Our clockwise rotor blade is too thick to mould solid without voids. Design an inner core, over which the outer layer is then moulded in a second tool.

The finished blade has a round root, 36 mm across and 10.5 mm thick, centred on its pivot. Further out, its thickness along the pivot's axis, its chord as seen along that axis, and its pitch are:

- 92 mm from the pivot: 8 mm, 92 mm, 21°
- 220 mm: 7 mm, 81 mm, 16°
- 305 mm: 6.2 mm, 68 mm, 12°

The outer layer should be about 2.7 mm thick over the core. A bronze bush, 12 mm outside and 10 mm long, is pressed in at the pivot. The blade pulls outward on it with about 4.4 kN. The core must not shift when the second shot comes in, and the two layers must bond. 8,000 a year.

Taking about 2.7 mm from each side of the finished blade, where it is thickest, leaves the core's shape. Over the tang's edges the outer layer is only about 2 mm thick, and at the tang's outer end 2.3 mm in the middle and 1.7 mm over the edges, which is 1 mm less than you asked: a tang under 1.6 mm would hardly fill. I mould it in the same glass-filled PA6 as the outer layer, so that the two bond and shrink alike.

At the pivot, a 19 mm sleeve runs through the full 10.5 mm and is reamed to 12 mm for the bush. A flange 30.6 mm across and 4.6 mm thick surrounds it at mid-height; the outer layer closes over the flange and locks on it.

From there a tang follows the blade's twist and camber, between 14 and 62% of the chord. It thins from 3.4 to 1.6 mm and stops at 300 mm, because beyond that the blade is thin enough to mould without a core.

Two rows of 3 mm pips, at 24 and 52% of the chord and 24 mm apart from 48 to 288 mm, reach both surfaces of the blade. With the sleeve's ends, they touch the second tool and keep the core in the middle. In a single row 72 mm apart, they wouldn't: between the outer two, only 0.1 MPa more melt pressure on one face would bend the 1.6 mm tang by about 4 mm, which presses it against the tool, only 2.5 mm away. Between pips 24 mm apart, it bends by less than 0.1 mm.

Pips alone would let the core swing about its sleeve. So one of the last pair is 6 mm across, and a blind slot in its upper end, along the blade, takes a 3 mm pin in the second tool. The slot is 3.1 mm wide, 4 mm long and about 2 mm deep, and stays open in the finished blade. A round hole would miss the pin when the core shrinks a little more or less.

The model, in CadQuery:

```python
"""Blade core CW."""

import math
import cadquery as cq


def cos(degrees):
    return math.cos(math.radians(degrees))


def tan(degrees):
    return math.tan(math.radians(degrees))


Z = cq.Vector(0, 0, 1)
ROTOR_D = 1220
BLADE_PIVOT = 52
ROOT_T = 10.5
ROOT_D = 36
BLADE_EDGE = 1
ROOT_PARTING = 0.2
BLADE_BUSH_D = 12
CORE_CHORD, CORE_SKIN, CORE_SLEEVE, CORE_REACH = (0.14, 0.3, 0.46, 0.62), 2.7, 19, 300  # the blade's first shot
CORE_PIPS = [*[(span, along, 3) for span in range(48, 288, 24) for along in (0.24, 0.52)], (288, 0.52, 3), (288, 0.24, 6)]  # span, place on the chord, diameter
CORE_SLOT = (4, 3.1, 2)  # in the last pip, for a 3 mm pin of the second mould: length, width, depth
BLADE_ROWS = [  # span, leading edge, trailing edge, pitch at rest, thickness, rise; deep sections keep glass-filled nylon from twisting
    (8.5, 15, -15, 0, 9.6, 0), (32, 18, -22, 4, 9.2, 0), (58, 24, -43, 16, 8.6, 0), (92, 30, -62, 21, 8, 1), (140, 30, -61, 19, 7.6, 2),
    (220, 27, -54, 16, 7, 5), (305, 23, -45, 12, 6.2, 9), (390, 18, -37, 9.5, 5.2, 15), (465, 13, -30, 7.5, 4, 21),
    (520, 6, -24, 6, 2.8, 27), (ROTOR_D / 2 - BLADE_PIVOT, -6, -21, 5, 2, 32)]


def turned(profile):
    """Revolves corners (radius, z) about z."""
    return cq.Workplane("XZ").polyline(profile).close().revolve(360, (0, 0), (0, 1))


def blade_point(row, along, side=0):
    """A point of a blade's section: along runs from the leading edge (0) to the trailing edge (1); side 1 is the back, -1 the face, 0 the camber line."""
    span, lead, trail, pitch, thickness, rise = row
    y = lead + (trail - lead) * along
    camber = (lead - trail) * min(pitch, 10) / 70 * along * (1 - along)
    half = 1.3 * (thickness - BLADE_EDGE / 3) * math.sqrt(abs(along)) * (1 - along) + BLADE_EDGE / 2 * along
    return cq.Vector(span, y, rise + y * tan(pitch) + camber + side * half)


def blade_row(span):
    """A row for any span, between its neighbours in BLADE_ROWS."""
    low, high = next((a, b) for a, b in zip(BLADE_ROWS, BLADE_ROWS[1:]) if span <= b[0])
    return [a + (b - a) * (span - low[0]) / (high[0] - low[0]) for a, b in zip(low, high)]


def blade_section(row):
    stations = [1 - cos(a) for a in range(10, 91, 10)]
    points = [*[blade_point(row, t, 1) for t in reversed(stations)], blade_point(row, 0), *[blade_point(row, t, -1) for t in stations]]
    return cq.Wire.assembleEdges([
        cq.Edge.makeSpline(points, parameters=[float(k) for k in range(len(points))]),
        cq.Edge.makeLine(points[-1], points[0])])


def blade_foil():
    return cq.Workplane(obj=cq.Solid.makeLoft([blade_section(row) for row in BLADE_ROWS]))


def blade_root():
    """A solid eye; its hole is cored small and reamed for the bush."""
    r, top, core = ROOT_D / 2, ROOT_T / 2, BLADE_BUSH_D / 2 - 0.4
    return turned([(core, ROOT_PARTING), (core + 0.1, top), (r - 0.2, top), (r, ROOT_PARTING), (r - 0.2, -top), (core + 0.1, -top)])


def core_section(row):
    half = Z * min(max(row[4] / 2 - CORE_SKIN, 0.8), 1.7)
    back, face = ([blade_point(row, t) + half * s for t in CORE_CHORD] for s in (1, -1))
    return cq.Wire.assembleEdges([
        cq.Edge.makeSpline(back), cq.Edge.makeLine(back[-1], face[-1]),
        cq.Edge.makeSpline(face[::-1]), cq.Edge.makeLine(face[0], back[0])])


def core_room():
    """A tang along the camber, a flanged sleeve and pips; sleeve and pips reach the second mould's faces and keep the core in the middle."""
    r, flange, half = CORE_SLEEVE / 2, ROOT_D / 2 - CORE_SKIN, 2.3
    tang = cq.Workplane(obj=cq.Solid.makeLoft([core_section(row) for row in BLADE_ROWS])).intersect(
        cq.Workplane("XY").box(CORE_REACH, 200, 200, centered=(False, True, True)))
    sleeve = turned([(0, ROOT_T), (r - 0.2, ROOT_T), (r, half), (flange, half), (flange, -half), (r, -half), (r - 0.2, -ROOT_T), (0, -ROOT_T)])
    pips = cq.Workplane("XY")
    for span, along, d in CORE_PIPS:
        y = blade_point(blade_row(span), along).y
        pips = pips.add(cq.Workplane("XY", origin=(span, y, -ROOT_T)).circle(d / 2).extrude(3 * ROOT_T))
    return tang.union(sleeve).union(pips)


def core_slot():
    """Its pin stops the core from swinging about the sleeve; its length allows for shrinkage."""
    (span, along, _), (length, width, depth) = CORE_PIPS[-1], CORE_SLOT
    floor = blade_point(blade_row(span), along, 1) - Z * depth
    return cq.Workplane("XY", origin=floor.toTuple()).rect(length, width).extrude(ROOT_T).edges("|Z").fillet(1)


bush_hole = cq.Workplane("XY").circle(BLADE_BUSH_D / 2).extrude(ROOT_T, both=True)

result = (
    blade_foil()
    .union(blade_root())
    .intersect(core_room())
    .cut(core_slot())
    .mirror("XZ")
    .cut(bush_hole)
)
```
